A brand's marking, 25 × 12 mm, has to stay readable on the side of a small round magnet that is handled with oily gloves and warms to about 85 °C. The surface is a nickel-plated steel cylinder, 50 mm in diameter and 27 mm high from its back face, with 0.5 mm chamfers at both ends. The upper end is the working face, where nothing may stand proud or get caught by workpieces. Leads come out of the opposite side, so this side is free. The magnet may measure at most 55 mm across with the marking on it, and 20,000 are made a year.

Paper would soak up oil, so the marking goes on white polyester film with its own adhesive. At 0.1 mm thick it bends easily to the 25 mm radius and adds next to nothing to the diameter.

The blank is 30 × 15 mm, which leaves 2.5 mm beside the print and 1.5 mm above and below it for register. The 30 mm is measured along the curve, about 69° of the wall. On a 27 mm high body, the 15 mm height leaves room to keep the film well clear of both chamfers. Corners of 2 mm radius give a glove no sharp point to lift, and they still clear the print. A steel-rule die cuts this plain outline cheaply from the roll.

CAD program (CadQuery, mm):

```python
"""Label."""

import math
import cadquery as cq

pot_d = 50
label_w = 30
label_h = 15
label_t = 0.1
label_corner_r = 2


def make_label():
    """As it lies on the magnet: bent round the z axis, facing -y.

    z = 0 is the label's mid-height, 14 mm above the magnet's back face.
    """
    mid_r = pot_d / 2 + label_t / 2
    half = math.degrees(label_w / 2 / mid_r)
    return (
        cq.Workplane("XZ")
        .moveTo(mid_r, 0)
        .rect(label_t, label_h)
        .revolve(2 * half, (0, 0, 0), (0, 1, 0))
        .edges("%LINE and #Z")
        .fillet(label_corner_r)
        .rotate((0, 0, 0), (0, 0, 1), -90 - half)
    )


result = make_label()
```
